A cover is wanted for the front of a humanoid's lower thigh. It hides the frame and drives and takes knocks from racking, but carries no other load.

Datum is the knee axis: x sideways, y back, z up. The frame offers four M3 threads in faces that look outward at y = 0: x = ±39 at z = 77, and x = ±46 at z = 150.

Above z = 189 an upper cover begins, which twists 45° each way against yours. At the seam it is 128 mm wide and its front lies at y = −91. Below, a guard follows a line from z = 60 at y = −45 to z = 71 at y = 20; there the leg is 88 wide with its front at y = −68. Surfaces should run on flush.

A rear cover closes the leg from y = 9 backward. Its two fixings reach in to y = 6 at x = ±12. Fitters must be able to take your cover off forward with the leg assembled. Yearly need: 100.

The skin is doubly curved and only 100 are needed a year, so it is printed in PA12 powder and painted. A mould would not pay.

The wall is 2.5 mm. The outline blends from the guard's section to the upper cover's, and stops 0.6 short of the seam so that the twist does not rub.

The frame's faces look sideways, so the cover slides on from the front and four M3 screws go in from the sides. Each sits in a 10 mm boss that reaches in to the frame, with 2 mm of nylon under the head and a 6.4 counterbore that hides it.

The split at y = 9 leaves all four bosses, which end at y = 5, whole in this half. Over the middle 50 mm everything behind y = 0 is cleared, so the rear cover's fixings reach the frame. The lower edge follows the guard's slope.

The part in build123d (millimetres):

```python
"""Thigh front."""

import math
from bisect import bisect
from functools import cache
from itertools import accumulate
from typing import NamedTuple
from build123d import *

Thread = NamedTuple("Thread", [(name, float) for name in ("pitch", "clear", "head", "sink", "key")])
M = {2: Thread(0.4, 2.4, 3.8, 4.4, 1.5), 3: Thread(0.5, 3.4, 5.5, 6.2, 2.5), 4: Thread(0.7, 4.5, 7, 7.5, 3), 5: Thread(0.8, 5.5, 8.5, 9.5, 4),
     6: Thread(1, 6.6, 10, 11, 5), 8: Thread(1.25, 9, 13, 15, 6)}
KNEE_Z = 497
THIGH_SEAM_Z = 686


def facing(origin, normal, pin):
    """A plane through origin, with its z along normal and its x along pin."""
    return Plane(origin, pin, normal)


X, Y, Z = Vector(1, 0, 0), Vector(0, 1, 0), Vector(0, 0, 1)
WALL = 2.5
SEAT, BOSS_D, SINK_D = 2, 10, 6.4  # under a cover screw's head; its boss and counterbore
THIGH = ((510, 33, -58, 18, -25, 3.5, 5), (556, 44, -68, 19, -28, 3.2, 5), (575, 46, -73, 22, -28, 3, 5), (610, 52, -81, 37, -25, 2.7, 6), (650, 60, -88, 54, -20, 2.5, 7),
         (685, 64, -91, 67, -15, 2.3, 8), (730, 66, -92, 84, -12, 2.3, 8), (790, 67, -92, 101, -10, 2.3, 8), (860, 67, -92, 104, -10, 2.3, 8), (928, 66, -89, 104, -10, 2.3, 8))
THIGH_SPLIT = 9
COLLAR_Z = 557
THIGH_MOUNTS = [facing((way * x, 0, z), way * X, Z) for way in (1, -1) for x, z in ((39, 77), (46, 150))]  # from the knee, and the next line too
THIGH_BACK_MOUNTS = [facing((way * 12, 6, 128), Y, Z) for way in (1, -1)]
UP = (Align.CENTER, Align.CENTER, Align.MIN)


def block(x, y, z, mode=Mode.ADD):
    """A box between two values on each axis."""
    with Locations((min(x), min(y), min(z))):
        Box(abs(x[1] - x[0]), abs(y[1] - y[0]), abs(z[1] - z[0]), align=Align.MIN, mode=mode)


def side_plane(x):
    """Sketches on it are in (y, z), and are extruded toward +x."""
    return Plane.YZ.offset(x)


def upright(wire):
    face = Face(wire)
    return face if face.normal_at().Z > 0 else -face


def outline(*corners):
    """A face through corners; a third number rounds that corner."""
    face = upright(Wire.make_polygon([corner[:2] for corner in corners]))
    for u, v, *radius in corners:
        if radius:
            face = face.fillet_2d(radius[0], [min(face.vertices(), key=lambda p: math.hypot(p.X - u, p.Y - v))])
    return face if face.normal_at().Z > 0 else -face


def across(face, x=(-200, 200), mode=Mode.SUBTRACT):
    """Runs a side view through the piece, between two values of x."""
    extrude(side_plane(min(x)) * face, abs(x[1] - x[0]), dir=X, mode=mode)


def row_at(rows, z):
    """The row at any height, on curves that pass through the given rows and never overshoot them."""
    k = min(max(bisect([row[0] for row in rows], z) - 1, 0), len(rows) - 2)
    h = rows[k + 1][0] - rows[k][0]
    t = min(max((z - rows[k][0]) / h, 0), 1)

    def slope(i, j):
        rates = [(b[j] - a[j]) / (b[0] - a[0]) for a, b in zip(rows[max(i - 1, 0):i + 1], rows[max(i - 1, 0) + 1:i + 2])]
        return rates[0] if len(rates) == 1 else 2 * rates[0] * rates[1] / sum(rates) if rates[0] * rates[1] > 0 else 0

    return [(1 + 2 * t) * (1 - t) ** 2 * rows[k][j] + t * (1 - t) ** 2 * h * slope(k, j) + t * t * (3 - 2 * t) * rows[k + 1][j] + t * t * (t - 1) * h * slope(k + 1, j) for j in range(1, len(rows[0]))]


def section(z, half, front, back, widest, full_front, full_back, draft=0.0, count=20):
    """One closed section of a body, as four curves through evenly spaced points. Their paces alternate, so that a loft joins them one to one."""
    fine = []
    for k in range(241):
        c, s = math.cos(math.pi * k / 240), math.sin(math.pi * k / 240)
        n, depth = (full_back, back - widest) if c > 0 else (full_front, widest - front)
        r = (abs(c) ** n + abs(s) ** n) ** (-1 / n)
        fine.append(Vector(s * r * (half - math.tan(math.radians(draft)) * abs(depth * c * r)), widest + depth * c * r, z))
    run = [0, *accumulate((b - a).length for a, b in zip(fine, fine[1:]))]
    spots = [(bisect(run, s) - 1, s) for s in (run[-1] * k / count for k in range(1, count))]
    points = [fine[0], *(fine[i] + (fine[i + 1] - fine[i]) * ((s - run[i]) / (run[i + 1] - run[i])) for i, s in spots), fine[-1]]
    ring = 2 * (points + [Vector(-p.X, p.Y, z) for p in points[-2:0:-1]])
    way = lambda k: ((ring[k + 1] - ring[k - 1]) * 8 - (ring[k + 2] - ring[k - 2])) / 12
    quarter = count // 2
    return Wire([Edge.make_spline(ring[k:k + quarter + 1], [way(k) / pace, way(k + quarter) / pace], parameters=[pace * i for i in range(quarter + 1)], scale=False)
                 for k, pace in zip(range(count // 4, 2 * count, quarter), (1, 2, 1, 2))])


@cache
def skin(rows, wall=0.0, dome=False):
    """The body through the rows; with wall, the room that lies so far inside it, which runs past the open ends."""
    low, high = rows[0][0], rows[-1][0]
    bottom, top = low - bool(wall), high - wall - 0.3 if dome and wall else high + bool(wall)

    def inner(z):
        row = row_at(rows, z)
        near = [(row_at(rows, z + wall * math.sin(a)), wall * math.cos(a)) for a in (math.radians(k) for k in range(-85, 86, 5))]
        pick = min if wall > 0 else max
        return [pick(r[0] - w for r, w in near), -pick(-r[1] - w for r, w in near), pick(r[2] - w for r, w in near), *row[3:]]

    heights = [top - (top - bottom) * (k / 160) ** 2 for k in range(160, -1, -1)]
    sizes = [row_at(rows, z + wall * dome * (z - bottom) / (top - bottom)) for z in heights]
    run = [0, *accumulate(math.hypot(z1 - z0, max(abs(v - u) for u, v in zip(a[:3], b[:3]))) for z0, z1, a, b in zip(heights, heights[1:], sizes, sizes[1:]))]
    count = min(max(round(run[-1] / 16), 8), 26)
    spots = [(min(bisect(run, s) - 1, 159), s) for s in (run[-1] * k / count for k in range(count + 1))]
    levels = [heights[i] + (heights[i + 1] - heights[i]) * (s - run[i]) / (run[i + 1] - run[i]) for i, s in spots]
    return Solid.make_loft([section(z, *(inner(z) if wall else row_at(rows, z))) for z in levels])


def part_of(rows, low, high, count=6):
    """The rows between two heights."""
    return tuple((z, *row_at(rows, z)) for z in (low + (high - low) * k / count for k in range(count + 1)))


def lowered(rows, by):
    return tuple((z - by, *rest) for z, *rest in rows)


def bosses(mounts, mode=Mode.SUBTRACT, length=90):
    """Keeps a cover's screw bosses out of its room."""
    with Locations([mount.location for mount in mounts]):
        Cylinder(BOSS_D / 2, length, align=UP, mode=mode)


def screw_seats(mounts, length=90):
    """The counterbored holes of a cover's screws."""
    with Locations([mount.location for mount in mounts]):
        Cylinder(M[3].clear / 2, 2 * SEAT + 1, mode=Mode.SUBTRACT)
    with Locations([mount.offset(SEAT).location for mount in mounts]):
        Cylinder(SINK_D / 2, length, align=UP, mode=Mode.SUBTRACT)


def shell(rows, mounts, wall=WALL, dome=False):
    """A hollow body with a boss and a screw hole at each mount."""
    with BuildPart() as room:
        add(skin(rows, wall, dome))
        bosses(mounts)
    with BuildPart() as cover:
        add(skin(rows))
        add(room.part, mode=Mode.SUBTRACT)
        screw_seats(mounts)
    return cover.part


def keep(x=(-400, 400), y=(-400, 400), z=(-2000, 2000)):
    block(x, y, z, Mode.INTERSECT)


@cache
def lower_thigh():
    return shell(lowered(part_of(THIGH, COLLAR_Z - 2, THIGH_SEAM_Z - 0.6), KNEE_Z), THIGH_MOUNTS + THIGH_BACK_MOUNTS)


low = COLLAR_Z - KNEE_Z
with BuildPart() as cover:
    add(lower_thigh())
    keep(y=(-200, THIGH_SPLIT))
    across(outline((-100, low), (-45, low), (20, low + 11), (20, 0), (-100, 0)))
    block((-25, 25), (0, 20), (0, 200), Mode.SUBTRACT)

result = cover.part
```
